A servo motor's position sensor sits behind its rear shield and needs a removable lid, sealed to IP64. Take the joint face as zero and measure depth rearwards.

The shield offers a spigot of 153.92 mm diameter, 8 mm long, with an O-ring of 2 mm cord in it. Four M4 threads lie on a 174 mm circle. The shield's raised seat ends at 81.5 mm radius; beyond it the surface lies 1 mm lower, except on a boss of 12.6 mm diameter round each thread, which is level with the seat.

Inside, the turning shaft end reaches 32 mm deep on the axis. Plugs reach 69 mm radius down to 11 mm deep, and loose leads reach 65 mm radius down to 20 mm. Stay within the shield's 192 mm square and 70 mm of depth. Service staff remove the lid in the field, against the grip of the O-ring. There is no load beyond handling knocks. We need 5,000 a year.

This is a thin shell with one accurate bore, which suits pressure die casting in A380. The wall is 3 mm, and only the joint face, bore, screw holes and lug faces are machined.

A short skirt surrounds the spigot. From 12 mm depth the wall runs inwards at 45° to the crown. That follows the contents, which are wide near the joint and narrow at the shaft, and it draws easily from the die. The cover is 37 mm deep; its inside ends at 34 mm, 2 mm beyond the shaft.

The bore is 154 mm with a chamfered lead-in, so the O-ring slides in without being cut. Four ears, 4 mm thick, take the M4 screws outside the seal.

Two further lugs, 14 mm wide, are cut back by 1 mm. With the shield's own 1 mm step this leaves a 2 mm slot for a blade, to lever the cover off its O-ring.

The model, in CadQuery:

```python
"""Feedback cover. The joint face lies on z = 0, and depth runs toward -Z."""

from math import radians, tan
import cadquery as cq

SQUARE = 192
HALF = SQUARE / 2
CORE_DRAFT = 2
FILLET = 2
LEAD = 0.5
SPIGOT_L = 8
CLEARANCE = {3: 3.4, 4: 4.5, 5: 5.5, 8: 9}


class COVER:
    bore, wall, l, skirt, corner = 154, 3, 37, 12, 6
    flange, screws, ear, stock = 4, 174, 5.5, 0.6


class PRY:  # two lugs stand 2 clear of the shield, for a blade to lever the cover off its O-ring
    w, reach, gap = 14, 87, 1


def lean(depth, angle=CORE_DRAFT):
    return abs(depth) * tan(radians(angle))


def half_section(*corners):
    """(radius, z) corners, to be revolved about Z; a third number rounds that corner."""
    sketch = cq.Sketch().polygon([c[:2] for c in (*corners, corners[0])])
    for c in corners:
        if len(c) > 2:
            corner = cq.selectors.NearestToPointSelector((c[0], c[1], 0))
            sketch = sketch.vertices(corner).fillet(c[2]).reset()
    return cq.Workplane("XZ").placeSketch(sketch)


COVER_SEAT = COVER.bore / 2 + COVER.wall + 1


def cover_casting():
    """A short skirt over the spigot, and a cone of 45 degrees up to the crown."""
    inner, outer, deep = COVER.bore / 2 - COVER.stock / 2, COVER.bore / 2 + COVER.wall, COVER.l - COVER.wall
    cone, bend, within = COVER.l - COVER.skirt, COVER.skirt - lean(COVER.wall, 22.5), COVER.corner - COVER.wall
    shell = half_section(
        (0, COVER.stock),
        (outer, COVER.stock),
        (outer - lean(COVER.skirt), -COVER.skirt, COVER.corner),
        (outer - lean(COVER.skirt) - cone, -COVER.l, COVER.corner),
        (0, -COVER.l),
    ).revolve(360, (0, 0, 0), (0, 1, 0))
    top = cq.Workplane("XY", origin=(0, 0, COVER.stock))
    ears = (
        top.polarArray(COVER.screws / 2 - COVER.ear, 45, 360, 4)
        .slot2D(4 * COVER.ear, 2 * COVER.ear)
        .extrude(-COVER.flange - COVER.stock, taper=3)
    )
    lugs = (
        top.placeSketch(cq.Sketch().rect(2 * PRY.reach, PRY.w).vertices().fillet(FILLET).reset())
        .extrude(-COVER.flange - COVER.stock, taper=3)
    )
    core = half_section(
        (0, COVER.stock),
        (inner, COVER.stock),
        (inner - lean(bend), -bend, within),
        (inner - lean(bend) - deep + bend, -deep, within),
        (0, -deep),
    ).revolve(360, (0, 0, 0), (0, 1, 0))
    return shell.union(ears).union(lugs).cut(core)


def cover_bore():
    r = COVER.bore / 2
    return [(r + LEAD, 0), (r, -3 * LEAD), (r, -SPIGOT_L - LEAD), (r - 1.5, -SPIGOT_L - LEAD - 1.5)]


machining = half_section(
    (0, 1), (HALF, 1), (HALF, 0), *cover_bore(), (0, -SPIGOT_L)
).revolve(360, (0, 0, 0), (0, 1, 0))
screw_holes = (
    cq.Workplane("XY")
    .polarArray(COVER.screws / 2, 45, 360, 4)
    .circle(CLEARANCE[4] / 2)
    .extrude(-COVER.flange)
)
pry_gaps = (
    cq.Workplane("XY")
    .polarArray(COVER_SEAT, 0, 360, 2)
    .box(PRY.w, 2 * PRY.w, PRY.gap, centered=(False, True, False))
    .translate((0, 0, -PRY.gap))
)

result = cover_casting().cut(machining).cut(screw_holes).cut(pry_gaps)
```
